This part carries a small servo motor on its machine and holds the shaft's front bearing. Depths run rearward from the mounting face; x runs right and y up from the axis, seen from behind.

- Machine: 60 mm square face, pilot 50 h7 by 3 mm, four M5 screws on a 70 mm circle at 45°.
- Shaft seal 26 x 5 mm, flush with the pilot's front.
- Circlip 15 x 1 on the shaft, depth 2 to 3. It goes on from the front, before the seal, and turns with the shaft.
- Bearing 35 mm outside, depth 3 to 14. A retaining plate lies on its rear face, drawn up by three M2.5 socket screws from the front, 21.7 mm from the axis at 90°, 210° and 330°. A 2.5 x 1 O-ring round each seals the gap between boss and plate, and thread locker seals its thread in the plate.
- Housing: bore 55 mm, end face at depth 7.5, sealed by a 1 mm O-ring cord.
- Four M3 tie screws from behind at (26.3, 16.1) and its quarter turns, tips at depth 2.9. A 2 mm locating pin at (27.7, -12.2).
- Loads: 360 N radial at the bearing, 112 N axial, 4.45 N m.
- IP67; 30,000 a year.

Flange, pilot, seal seat and bearing seat belong in one piece, so that they can be turned true to each other. At 30,000 a year a die casting in A380 pays for its tool, with 0.5 mm left for turning.

A pocket between bearing boss and spigot reaches to 2.5 mm behind the mounting face and saves metal. The spigot is 54.95 mm across and 3 mm long, with the O-ring groove at its root.

A 1 mm rib with a 23.6 mm bore parts seal from bearing and lets the circlip through. The forward thrust goes into the 6 mm thick shoulder outside the seal, where the bearing's outer ring rests. The boss ends at depth 13.85, 0.15 mm short of the bearing's rear face, so the plate presses on the bearing first.

The screw heads sink 3.3 mm into the pilot. Their 5 mm counterbores would leave a 0.1 mm sliver at the pilot's 48.6 mm leading edge, so they open sideways there. The tie threads are 6.1 mm deep, which leaves 1.5 mm beyond the tips.

CAD program (FreeCAD, mm):

```python
"""Front shield."""

import FreeCAD as App
import Part
from FreeCAD import Vector
import math

SIDE, FLANGE, FLANGE_R = 60, 7.5, 5
BOLT_CIRCLE, BOLT_HOLE = 70, 5.5
PILOT_D, PILOT_H = 50, 3
PILOT_LEAD_D, PILOT_LEAD_H = 48.6, 1
CORNER_SCREW = 3
CORNER_X = 26.3
CORNER_Y = 16.1
TIE_THREAD_L = 6.1
DOWEL = (27.7, -12.2)
DOWEL_D = 2
FRONT_DOWEL_IN = 4.5
STOCK, DRAFT_OUT, DRAFT_IN, CAST_R = 0.5, 1.5, 3.5, 0.8
LEAD_IN = 0.3
SPIGOT_PLAY = 0.05
FRONT_BORE = 55
SPIGOT_L = 3
SPIGOT_WALL = 2
GROOVE_W = 1.4
GROOVE_DEPTH = 0.8
SEAL_D, SEAL_W = 26, 5
FRONT_BEARING = (15, 35, 11)
FRONT_BEARING_AT = 3
RETAINER_AT = FRONT_BEARING_AT + FRONT_BEARING[2]
SEAL_RIB_D, FRONT_BOSS_D, FRONT_BOSS_CLEAR, FRONT_POCKET_AT = 23.6, 40, 25.1, 2.5
CLAMP_GAP = 0.15  # the retainer still bears on a bearing that is 0.12 under its width
FACE_SCREW_R, FACE_SINK_D, FACE_SINK = 21.7, 5, 3.3
FACE_HOLE = 2.7
FACE_BOSS_D = 6.6
FACE_GROOVE_D, FACE_GROOVE = 5, 0.65  # an O-ring round each screw between boss and retainer, squeezed 20%


def polar(radius, angle):
    return radius * math.cos(math.radians(angle)), radius * math.sin(math.radians(angle))


def turn(point, angle):
    c, s = polar(1, angle)
    return point[0] * c - point[1] * s, point[0] * s + point[1] * c


def slope(angle):
    return math.tan(math.radians(angle))


BOLTS = [polar(BOLT_CIRCLE / 2, 45 + 90 * k) for k in range(4)]
TIES = [turn((CORNER_X, CORNER_Y), 90 * k) for k in range(4)]
FACE_ANGLES = [90 + 120 * k for k in range(3)]
FACE_SCREWS = [polar(FACE_SCREW_R, a) for a in FACE_ANGLES]


def profile(*points):
    """Half of a round piece's section, from (radius, z) or (radius, z, fillet)."""
    places = [Vector(p[0], 0, p[1]) for p in points]
    count = len(points)
    corners = []
    for k, p in enumerate(points):
        at = places[k]
        if len(p) == 3:
            radius = p[2]
            before = (places[k - 1] - at).normalize()
            after = (places[(k + 1) % count] - at).normalize()
            half = before.getAngle(after) / 2
            reach = radius / math.tan(half)
            middle = at + (before + after).normalize() * (radius / math.sin(half) - radius)
            corners.append([at + before * reach, middle, at + after * reach])
        else:
            corners.append([at])
    edges = []
    for k, corner in enumerate(corners):
        if len(corner) == 3:
            edges.append(Part.Arc(*corner).toShape())
        edges.append(Part.LineSegment(corner[-1], corners[(k + 1) % count][0]).toShape())
    return Part.Face(Part.Wire(edges))


def round_piece(*points):
    return profile(*points).revolve(Vector(0, 0, 0), Vector(0, 0, 1), 360)


def rounded_square(side, radius, z):
    h, s = side / 2, side / 2 - radius
    m = s + radius * math.cos(math.radians(45))
    edges = []
    for k in range(4):
        a, b, c, d = [Vector(*turn(p, 90 * k), z) for p in ((h, -s), (h, s), (m, m), (s, h))]
        edges.append(Part.LineSegment(a, b).toShape())
        edges.append(Part.Arc(b, c, d).toShape())
    return Part.Wire(edges)


def spigot(bore, root, way):
    """Section of a spigot for that bore, from its tip to the flange, with the O-ring's groove at its root."""
    r, floor, tip = (bore - SPIGOT_PLAY) / 2, bore / 2 - GROOVE_DEPTH, root + way * SPIGOT_L
    return [(r - LEAD_IN, tip), (r, tip - way * LEAD_IN), (r, root + way * GROOVE_W), (floor, root + way * GROOVE_W), (floor, root)]


def front_casting():
    pocket_out, boss_top, spigot_top = FRONT_BORE / 2 - SPIGOT_WALL, RETAINER_AT + STOCK, FLANGE + SPIGOT_L + STOCK
    seat_r, seal_r, rib_r = FRONT_BEARING[1] / 2 - STOCK, SEAL_D / 2 - STOCK, SEAL_RIB_D / 2 - STOCK
    seat_at, seal_at, nose = FRONT_BEARING_AT + STOCK, SEAL_W - PILOT_H - STOCK, -PILOT_H - STOCK

    inset = (FLANGE + 2 * STOCK) * slope(DRAFT_OUT)
    casting = Part.makeLoft([rounded_square(SIDE, FLANGE_R, -STOCK),
                             rounded_square(SIDE - 2 * inset, FLANGE_R - inset, FLANGE + STOCK)], True, True)
    casting = casting.fuse(round_piece((0, nose), (PILOT_D / 2 + STOCK, nose), (PILOT_D / 2 + STOCK + 0.2, 0), (FRONT_BORE / 2 + STOCK + 0.2, FLANGE), (FRONT_BORE / 2 + STOCK, spigot_top), (0, spigot_top))).removeSplitter()
    casting = casting.cut(round_piece((0, FRONT_POCKET_AT), (pocket_out - (spigot_top + 1 - FRONT_POCKET_AT) * slope(DRAFT_IN), FRONT_POCKET_AT, CAST_R), (pocket_out, spigot_top + 1), (0, spigot_top + 1)))
    boss_foot = FRONT_BOSS_D / 2 + (boss_top - FRONT_POCKET_AT) * slope(DRAFT_IN)
    casting = casting.fuse(round_piece((0, 0), (boss_foot + 2, 0), (boss_foot + 2, FRONT_POCKET_AT), (boss_foot, FRONT_POCKET_AT, CAST_R), (FRONT_BOSS_D / 2, boss_top), (0, boss_top))).removeSplitter()
    casting = casting.multiFuse([Part.makeCone(FACE_BOSS_D / 2 + boss_top * slope(DRAFT_IN), FACE_BOSS_D / 2, boss_top, Vector(x, y, 0))
                                 for x, y in FACE_SCREWS]).removeSplitter()

    r = FACE_SCREW_R + FACE_BOSS_D / 2
    ends = []
    for z in (0, FLANGE + SPIGOT_L - STOCK):
        x = (FACE_BOSS_D - 1) / 2 - z * slope(DRAFT_IN)
        y = (FACE_BOSS_D + 0.5) / 2 - z * slope(DRAFT_IN)
        ends.append(Part.makePolygon([Vector(r - x, -y, z), Vector(r + x, -y, z), Vector(r + x, y, z), Vector(r - x, y, z), Vector(r - x, -y, z)]))
    web = Part.makeLoft(ends, True, True)
    casting = casting.multiFuse([web.rotated(Vector(0, 0, 0), Vector(0, 0, 1), a) for a in FACE_ANGLES]).removeSplitter()

    casting = casting.cut(round_piece((0, nose), (seal_r, nose), (seal_r - 0.3, seal_at, 0.5), (rib_r, seal_at), (rib_r - 0.2, seat_at), (seat_r - 0.3, seat_at, CAST_R), (seat_r + 0.2, boss_top), (0, boss_top)))
    for x, y in BOLTS:
        casting = casting.cut(Part.makeCone(BOLT_HOLE / 2 - 0.8, BOLT_HOLE / 2 - 0.3, FLANGE + 2 * STOCK, Vector(x, y, -STOCK)))
    return casting


FRONT_NOSE = [(PILOT_LEAD_D / 2, -PILOT_H), (PILOT_D / 2, PILOT_LEAD_H - PILOT_H), (PILOT_D / 2, 0)]
SEAL_SEAT = [(SEAL_D / 2 + LEAD_IN, -PILOT_H), (SEAL_D / 2, LEAD_IN - PILOT_H), (SEAL_D / 2, SEAL_W - PILOT_H), (SEAL_RIB_D / 2, SEAL_W - PILOT_H)]
FRONT_BOSS_END = RETAINER_AT - CLAMP_GAP
FRONT_SEAT = [(FRONT_BEARING[1] / 2 + 0.5, FRONT_BOSS_END), (FRONT_BEARING[1] / 2, FRONT_BOSS_END - 0.5), (FRONT_BEARING[1] / 2, FRONT_BEARING_AT), (SEAL_RIB_D / 2, FRONT_BEARING_AT)]

tip = FLANGE + SPIGOT_L
shield = front_casting()
shield = shield.cut(round_piece((0, -5), (0, 20), (SIDE, 20), (SIDE, FLANGE), *spigot(FRONT_BORE, FLANGE, 1)[::-1], (FRONT_BOSS_CLEAR, tip), (FRONT_BOSS_CLEAR, FRONT_BOSS_END),
                                *FRONT_SEAT, *SEAL_SEAT[::-1], *FRONT_NOSE, (SIDE, 0), (SIDE, -5))).removeSplitter()
for x, y in BOLTS:
    shield = shield.cut(Part.makeCylinder(BOLT_HOLE / 2, FLANGE + 2, Vector(x, y, -1)))
for x, y in TIES:
    shield = shield.cut(Part.makeCylinder(CORNER_SCREW / 2, TIE_THREAD_L, Vector(x, y, FLANGE - TIE_THREAD_L)))
for x, y in FACE_SCREWS:
    shield = shield.cut(Part.makeCylinder(FACE_SINK_D / 2, FACE_SINK, Vector(x, y, -PILOT_H)))
    shield = shield.cut(Part.makeCylinder(FACE_HOLE / 2, PILOT_H + RETAINER_AT + 1, Vector(x, y, -PILOT_H)))
    shield = shield.cut(Part.makeCylinder(FACE_GROOVE_D / 2, FACE_GROOVE, Vector(x, y, FRONT_BOSS_END - FACE_GROOVE)))
shield = shield.cut(Part.makeCylinder(DOWEL_D / 2, FRONT_DOWEL_IN, Vector(*DOWEL, FLANGE - FRONT_DOWEL_IN)))
slot = Part.makeBox(FACE_SINK_D, FACE_SINK_D, PILOT_LEAD_H, Vector(FACE_SCREW_R, -FACE_SINK_D / 2, -PILOT_H))
for a in FACE_ANGLES:
    shield = shield.cut(slot.rotated(Vector(0, 0, 0), Vector(0, 0, 1), a))

result = shield.removeSplitter()
Part.show(result)
```
